The stationary half of a drone motor needs a base that holds the windings and both bearings. Heights are from its flat underside.

- **Below:** a plate 2.5 mm thick, through which four M3 x 8 screws come up, evenly spaced on a 30 mm circle. Three leads pass a 14 x 6 mm slot, long side across, centred 21.4 mm from the axis, midway between two of the screws.
- **Bearings:** two of 6 x 15 x 5 mm, from 3 to 8 and from 16.5 to 21.5 mm. Under the lower one turn a 9 mm washer and a screw head, 2.65 mm deep together.
- **Stator:** bore 22 mm, 56 mm outside, from 10 to 20 mm.
- **Rotor:** its ring, 63 mm outside, starts at 6 mm and must turn freely.

Thrust is up to 39 N and torque 1 N m at 5,700 rpm. Cooling air has to reach the windings from the side, under the rotor. It works in dust and spray. Build rate is 1,800 a year.

Everything that matters here is round and must share one axis, so the base is turned from 6061-T6. The dish and the vents are milled afterwards, and it is anodised with the seats masked.

A central tube, about 3.5 mm thick, carries the stator outside and the bearings inside. The bearings press in from both ends against a 13 mm bore, whose shoulders fix their heights. The stator is bonded and rests on a 24 mm ledge at 10 mm. With the lower bearing 3 mm up, the turning screw head stays 0.35 mm above the plate.

Round the tube a 36 mm boss, 5.5 mm high, gives the M3 screws exactly the 5.5 mm of thread that they reach. Outside it the floor is only 1.5 mm thick, and the lead slot passes through there.

The rim is 58 mm across and ends at 5.5 mm, half a millimetre under the rotor. Thirty slanted slots, 3 mm wide, let air through it.

CAD program (CadQuery, mm):

```python
"""Motor base."""

import math
import cadquery as cq

LEAD_IN = 0.5
MOTOR_PCD = 30
BASE_D, BASE_RIM_D, BASE_H, BASE_FLOOR, BASE_DISH_D, BASE_BOSS_D = 53, 58, 5.5, 1.5, 50, 36
VENTS, VENT_L, VENT_W, VENT_SLANT = 30, 9, 3, 20
PHASE_SLOT = (14, 6)
LEAD_R = 21.4
STATOR_BORE = 22
STATOR_Z = 10
STATOR_LEDGE_D = 24
BEARING_D = 15
BEARING_W = 5
BEARING_Z = (3, 16.5)
BEARING_LEDGE_D = 13
TUBE_TOP = BEARING_Z[1] + BEARING_W
PRESS = 0.02
BEARING_SEAT, STATOR_SEAT = BEARING_D - PRESS / 2, STATOR_BORE - 0.04


def polar(r, angle):
    return r * math.cos(math.radians(angle)), r * math.sin(math.radians(angle))


def turned(*points):
    """The half section (radius, z) of a round piece."""
    return cq.Workplane("XZ").polyline(points).close()


MOTOR_HOLES = [polar(MOTOR_PCD / 2, 45 + 90 * k) for k in range(4)]


def phase_slot():
    return cq.Workplane("XY").center(-LEAD_R, 0).slot2D(*PHASE_SLOT, angle=90)


def base_section():
    bore, ledge, tube, low, high = BEARING_SEAT / 2, BEARING_LEDGE_D / 2, STATOR_SEAT / 2, BEARING_Z[0] + BEARING_W, BEARING_Z[1]
    return [(bore + LEAD_IN, 0), (BASE_D / 2, 0), (BASE_RIM_D / 2, BASE_H - 1), (BASE_RIM_D / 2, BASE_H), (BASE_DISH_D / 2, BASE_H),
            (BASE_DISH_D / 2, BASE_FLOOR), (BASE_BOSS_D / 2, BASE_FLOOR), (BASE_BOSS_D / 2, BASE_H), (STATOR_LEDGE_D / 2, BASE_H),
            (STATOR_LEDGE_D / 2, STATOR_Z), (tube, STATOR_Z), (tube, TUBE_TOP - LEAD_IN), (tube - LEAD_IN, TUBE_TOP),
            (bore + 0.3, TUBE_TOP), (bore, TUBE_TOP - 0.3), (bore, high), (ledge, high), (ledge, low), (bore, low), (bore, LEAD_IN)]


vents = cq.Sketch().parray(BASE_D / 2, 0, 360, VENTS).rect(VENT_L, VENT_W, angle=VENT_SLANT)

base = (
    turned(*base_section())
    .revolve(360, (0, 0, 0), (0, 1, 0))
    .cut(cq.Workplane("XY", origin=(0, 0, BASE_FLOOR)).placeSketch(vents).extrude(BASE_H))
    .cut(phase_slot().extrude(BASE_FLOOR))
    .cut(cq.Workplane("XY").pushPoints(MOTOR_HOLES).circle(3 / 2).extrude(BASE_H))
)

result = base
```
